The rear of a truck's screen housing needs a removable cover that also holds the screen. The opening is 600 mm wide between two posts. Heights run down from the top of a cross bar. The bar offers M4 threads 200 mm either side of centre at 5 mm down, and the housing's lower lip has M4 nuts at the same width, 293 mm down; the housing ends at 307. The screen weighs 4 kg, gives off up to 15 W and has four M4 threads on a 100 x 100 mm pattern centred 153 mm down, flush against the cover. Its back is 300 mm wide. It goes in from the front, and its rim is larger than the housing's window, so it cannot come out backwards with the cover. A fitter takes the cover off from behind to reach the plugs. 200 a year are needed.

The cover is a flat sheet of 2 mm S235, laser cut and painted. It needs no folds, because four screws hold it to bar and lip and the screen's own back stiffens the middle.

It measures 590 x 304 mm. That leaves 5 mm to each post, so it lifts off without scraping paint, and 3 mm at the bottom. The corners are rounded to 3 mm for the fitter's hands.

All eight holes are 4.5 mm: four for the housing and four for the screen. The screen's 40 N hangs on four M4 screws, which is little. But nothing else ties the screen in: to take the cover off, the fitter undoes all eight screws, and the screen then stands loose in its window and can tip out forward. A second person must hold it from the front, or it must be taped firmly to the housing, before its four screws come out and until they are back in.

The screen's heat needs a way out. Ten slots of 80 x 5 mm, five each side of the screen's fixings, let it out through their outer halves, which lie clear of the screen's back. They are narrow enough to keep fingers out and cost only cutting time.

The part in OpenSCAD (millimetres):

```openscad
// Screen back.
//
// z runs up from the floor, and the top of the cross bar is at z = 1403 (JOINT_Z).
// x = 0 is the centre, and +y points out of the housing to the fitter.

$fn = 96;

BACK_Y = -242;  // outer face of the cover
POST_X = 320;
POST_W = 40;
JOINT_Z = 1403;
POST_IN = POST_X - POST_W / 2;
HOUSING_Z = 1096;
HOUSING_T = 2;
BAR_T = 10;
BACK_SCREW_X = 200;
SCREEN_Z = 1250;
VESA = 100;
SIDES = [1, -1];
CLEAR_M4 = 4.5;

BACK_SCREWS = [for (s = SIDES, z = [JOINT_Z - BAR_T / 2, HOUSING_Z + 14]) [s * BACK_SCREW_X, z]];
VESA_SCREWS = [for (s = SIDES, t = SIDES) [s * VESA / 2, SCREEN_Z + t * VESA / 2]];

// Stands a profile with u = x and v = z at y, and extrudes it towards the screen.
module front(y, depth) {
    translate([0, y, 0])
        rotate([90, 0, 0])
            linear_extrude(depth)
                children();
}

module rect(u0, u1, v0, v1, r) {
    offset(r = r)
        translate([u0 + r, v0 + r])
            square([u1 - u0 - 2 * r, v1 - v0 - 2 * r]);
}

module holes(d, spots) {
    for (spot = spots)
        translate(spot)
            circle(d = d);
}

module slot(w, h) {
    hull()
        for (s = SIDES)
            translate([s * (w - h) / 2, 0])
                circle(d = h);
}

module back() {
    front(BACK_Y, HOUSING_T)
        difference() {
            rect(5 - POST_IN, POST_IN - 5, HOUSING_Z + 3, JOINT_Z, 3);
            holes(CLEAR_M4, concat(BACK_SCREWS, VESA_SCREWS));
            for (s = SIDES, k = [-2:2])
                translate([s * 150, SCREEN_Z + 15 * k])
                    slot(80, 5);
        }
}

back();
```
